A 4.8 mm spring dome in a push button needs two conducting supports under opposite sides of its rim, both wired to the same pair of circuit-board holes. Taking the switch's axis and the board's top face as datum, the rim rests 1.15 mm up and may shift 0.05 mm sideways; the holes are 1.0 mm at x = ±3.25, y = 2.25 mm in a 1.6 mm board; the housing's floor is 0.9 mm up and its outer walls are at x = ±3.0 mm. Between the supports lies another conductor in that floor, reaching x = ±1.2 and y = 1.4 mm, with a rail whose edge is at y = -1.95 mm, and 250 V AC must not cross to it. Each support takes up to 1.25 N and the circuit 50 mA; yearly need is 20 million, and the legs must grip the board until they are soldered.

The rim, 2.4 mm from the axis, needs support on either side, and the space between belongs to the other conductor. So the piece is a rail along the rear with two arms, 1.05 mm wide, reaching forward on either side. They leave 0.52 mm to the conductor between them and 0.55 mm to the front rail.

Each arm has an embossed rib, 0.25 mm high, that lifts the rim clear of the floor. Its flat top is 0.25 x 1.6 mm and spans x = 2.125 to 2.375 mm. The round rim crosses it towards its ends, beyond y = ±0.35 mm, and still lands there, beyond ±0.60 mm, when the dome shifts outward by 0.05 mm.

Silver-plated brass, 0.2 mm thick, is stamped flat; the 0.6 mm wide legs are formed once the housing is moulded round it. Their kinks reach 3.86 mm from the axis, where the hole's wall meets the leg's edges at 3.65 mm. They are squeezed in by 0.2 mm, then spring partly out under the board.

CAD program (CadQuery, mm):

```python
"""Outer terminal. Joins the rear legs to the two ribs that carry the dome's rim.

z = 0 is the strip's top, flush with the housing's floor and 0.9 mm above the board's top face.
"""

import cadquery as cq

SPAN, LEG_PITCH, BOARD_T = 6.5, 4.5, 1.6
LEG_L = 3.4
BODY = 6
FOOT_H = 0.35
NOTCH_H = 0.35
STRIP_T, LEG_W, BEND_R, TIP_R = 0.2, 0.6, 0.2, 0.25
LEG_X = BODY / 2 + BEND_R + STRIP_T / 2  # the first bend starts at the wall
KINK_X = SPAN / 2 + 0.55
KNEE_DEEP, KINK_DEEP, TIP_L = 0.9, BOARD_T + 0.25, 0.6
PAD_X, RIB_W, RIB_L, RIB_H, RIB_R = 2.25, 0.25, 1.6, 0.25, 0.1
ARM_W, ARM_END, ROOT_R = 1.05, 1.4, 0.1
BODY_Z = -STRIP_T - NOTCH_H
SEAT_Z = BODY_Z - FOOT_H
TIP_Z = SEAT_Z - LEG_L
LEG_LINE = [(LEG_X, -STRIP_T / 2), (LEG_X, SEAT_Z - KNEE_DEEP),
            (KINK_X, SEAT_Z - KINK_DEEP), (LEG_X, TIP_Z + TIP_L), (LEG_X, TIP_Z)]


def rib_bump():
    """A solid bump with a flat top and walls at 45 degrees, standing on z = 0."""
    foot = cq.Sketch().rect(RIB_W + 2 * RIB_H, RIB_L + 2 * RIB_H).vertices().fillet(RIB_R + RIB_H)
    top = cq.Sketch().rect(RIB_W, RIB_L).vertices().fillet(RIB_R)
    return (
        cq.Workplane("XY")
        .placeSketch(foot, top.moved(cq.Location(cq.Vector(0, 0, RIB_H))))
        .loft(ruled=True)
    )


def rail_line(y):
    """Middle line of a rail and its two legs, from tip to tip."""
    points = [(-x, y, z) for x, z in reversed(LEG_LINE)] + [(x, y, z) for x, z in LEG_LINE]
    return cq.Wire.makePolygon([cq.Vector(*p) for p in points]).fillet(BEND_R + STRIP_T / 2)


arm_xs = [-PAD_X, PAD_X]
bump = rib_bump()
rail_y = LEG_PITCH / 2

# rail and legs
strip = (
    cq.Workplane("XY", origin=(-LEG_X, rail_y, TIP_Z))
    .rect(STRIP_T, LEG_W)
    .sweep(rail_line(rail_y))
    .faces("<Z")
    .edges("|X")
    .fillet(TIP_R)
)

# arms
arms = (
    cq.Workplane("XY")
    .pushPoints([(x, (rail_y - ARM_END) / 2) for x in arm_xs])
    .rect(ARM_W, LEG_PITCH / 2 + ARM_END)
    .extrude(-STRIP_T)
)
plan = (
    cq.Workplane("XY")
    .center(0, rail_y)
    .rect(BODY, LEG_W)
    .extrude(-STRIP_T)
    .union(arms)
    .edges("|Z")
    .edges(cq.selectors.BoxSelector((-BODY / 2 + ROOT_R, 0, -STRIP_T), (BODY / 2 - ROOT_R, rail_y, 0)))
    .fillet(ROOT_R)
)
strip = strip.union(plan)

# contacts
for x in arm_xs:
    strip = strip.union(bump.translate((x, 0, 0))).cut(bump.translate((x, 0, -STRIP_T)))

result = strip
```
